A servo's output shaft needs an upper bearing in a plastic lid. Let z = 0 be the lid's inner ceiling, with z upward.

The lid is 1.2 mm thick there and has a Ø5.75 mm hole; the bearing goes in from inside. The shaft's journal is Ø4.8 mm and runs from z −0.9 to 1.9. Below it the gear wheel's face, at −0.9, must not rub in normal running, but may push up against the bearing. A Ø8 mm hub turns with the shaft from z 2.05 upward.

The side load is 43 N at stall and rarely, in a hard knock, 100 N. The shaft swings ±45° at up to 445° a second. Expect dust outside and gear grease inside. The quantity is 100,000 a year, at a toy's price.

At 445° a second the journal slides at only 19 mm/s. The worst load is 100 N on 4.8 × 2.4 mm, or 8.7 MPa. A plain bearing is enough, and a ball race would only add cost. The lid's own plastic would wear and creep at that edge, so the bearing is a separate bush, turned from free-cutting brass bar.

It is 2.7 mm long and ends level with the journal's top, 0.15 mm below the hub. The outside is 5.8 mm over its knurl, a 0.05 mm press in the lid. The program draws the knurl smooth.

A flange, 6.8 mm across and 0.8 mm thick, sits under the ceiling. When the wheel pushes up, the flange bears on the lid and the press fit isn't loaded. It stops 0.1 mm above the wheel.

The bore is 4.84 mm for 0.04 mm of play. A 0.3 mm chamfer at its lower end guides the shaft in as the lid comes down.

CAD program (build123d, mm):

```python
"""Output bush, standing on its flange at z = 0, with the lid's ceiling at z = 0.8.
TOWER_TOP, BUSH_TOP and BUSH_Z are heights above the servo's base. The knurl is drawn smooth."""

from build123d import *

WALL = 1.05
TOWER_TOP = 29.15
LEAD_IN, FINE_LEAD_IN = 0.3, 0.15  # the fine one where the wall has no room for more
BUSH_D, BUSH_TOP = 5.8, 30.0
BUSH_Z = 27.3
BUSH_FLANGE_D = 6.8
JOURNAL_D = 4.8
JOURNAL_PLAY = 0.04
TOWER_CEILING = TOWER_TOP - WALL
FROM_BASE = (Align.CENTER, Align.CENTER, Align.MIN)

length, bore_r = BUSH_TOP - BUSH_Z, (JOURNAL_D + JOURNAL_PLAY) / 2
with BuildPart() as bush:
    Cylinder(BUSH_FLANGE_D / 2, TOWER_CEILING - BUSH_Z, align=FROM_BASE)
    Cylinder(BUSH_D / 2, length, align=FROM_BASE)
    chamfer(bush.edges().group_by(Axis.Z)[-1], FINE_LEAD_IN)
    Cylinder(bore_r, length, align=FROM_BASE, mode=Mode.SUBTRACT)
    Cone(bore_r + LEAD_IN, bore_r, LEAD_IN, align=FROM_BASE, mode=Mode.SUBTRACT)

result = bush.part
```
